The outer end piece of a high-voltage fuse link is what the spring contacts grip, and it also closes the link against damp and escaping sand. Distances run from the link's end face.

- Outside diameter 25 mm, the trade's size, within 0.2 mm.
- Contact jaws grip it over the first 16.5 mm. A sloping stop meets its end corner.
- Inside is a metal cap, 24.06 mm in diameter with a 1.5 mm corner radius, lying from 0.5 to 14.5 mm. Press over it with 0.06 mm interference on diameter, plus the 0.05 mm the cap swells on its tube; this fit carries the current, 0.5 A.
- Beyond it the porcelain tube is 23.6 mm in diameter from 15 to 27 mm. Sealant is to fill the gap there over at least 8 mm.
- The gap to the same piece at the other end of a 195 mm link must stay above 120 mm.
- 80,000 a year.

A seamless cup closes the end with no joint of its own, so this is deep drawn from copper and nickel plated to take the rubbing of the jaws.

The wall follows from the two diameters: 25 mm outside and a 24.00 mm bore, 0.06 under the cap, leave 0.5 mm. The bore is ironed to size, because the fit on the cap carries the current.

It is 25 mm long. That takes the full 16.5 mm of the jaws and leaves 10 mm over the tube's 23.6 mm part, where a 0.2 mm gap all round holds the sealant. The mouth stops 2 mm short of the tube's step, so the gap can be filled from outside. Between two of them on a 195 mm link, 145 mm stays free.

The corner has a 1 mm radius inside, twice the thickness, which the copper draws round without tearing. Outside that makes 1.5 mm, smooth enough to slide along the sloping stop.

CAD program (CadQuery, mm):

```python
"""Ferrule."""

import cadquery as cq

LINK_D = 25
FERRULE_L, FERRULE_T, CUP_R = 25, 0.5, 1

# A drawn cup; the floor's outside is z = 0.
ferrule = (
    cq.Workplane("XY")
    .circle(LINK_D / 2)
    .extrude(-FERRULE_L)
    .faces(">Z")
    .edges()
    .fillet(CUP_R + FERRULE_T)
    .faces("<Z")
    .shell(-FERRULE_T)
)

result = ferrule
```
